Before a robot arm is clamped to its slotted work plate, it has to be turned exactly square to the slots. Two of these pieces, each with a jack screw, do the pushing.

- Work plate: slots 50 mm apart, with M6 nuts; M6 × 20 screws are used in them.
- What is pushed: the straight edge of a 10 mm thick plate lying on the work plate. The edge runs across the slots.
- Jack screw: M6 × 50, threaded to the head, with a locking patch; its tip stands 32 mm out of the piece. It lies level, along the slots, 6 mm above the work plate and midway between two of them.
- Force: about 60 N, to slide a loose 19 kg arm.
- The piece stays in place afterwards and must not shift when knocked.

The yearly need is 3,000.

Bright flat bar of 16 × 12 mm already has the section I want, so each block is sawn to 66 mm from 6061-T6, drilled, tapped and anodised. No face needs milling.

Two 6.6 mm holes, 50 mm apart, put one screw in each of two neighbouring slots. With a single screw the block could swivel under the jack; with two it can only slide along the slots, and their clamping holds far more than 60 N. At 12 mm high the block leaves 8 mm of an M6 × 20 screw for the nut.

The jack thread goes through the 16 mm width, halfway between the holes and 6 mm up. That centres it in the height, with 3 mm of metal above and below, and its length guides the 50 mm screw well.

CAD program (OpenSCAD, mm):

```openscad
// Setting block. Its jack screw sets the adapter plate square to the slots.

$fn = 96;
eps = 0.01;

M6 = 6;
M6_CLEARANCE = 6.6;

SLOT_PITCH = 50;
SETTING_BLOCK = [66, 16, 12];
JACK_Z = 6;

difference() {
    translate([-SETTING_BLOCK[0] / 2, -SETTING_BLOCK[1] / 2, 0])
        cube(SETTING_BLOCK);

    for (s = [-1, 1])
        translate([s * SLOT_PITCH / 2, 0, -eps])
            cylinder(d = M6_CLEARANCE, h = SETTING_BLOCK[2] + 2 * eps);

    // Threads at their major diameter
    translate([0, 0, JACK_Z])
        rotate([90, 0, 0])
            cylinder(d = M6, h = SETTING_BLOCK[1] + 2 * eps, center = true);
}
```
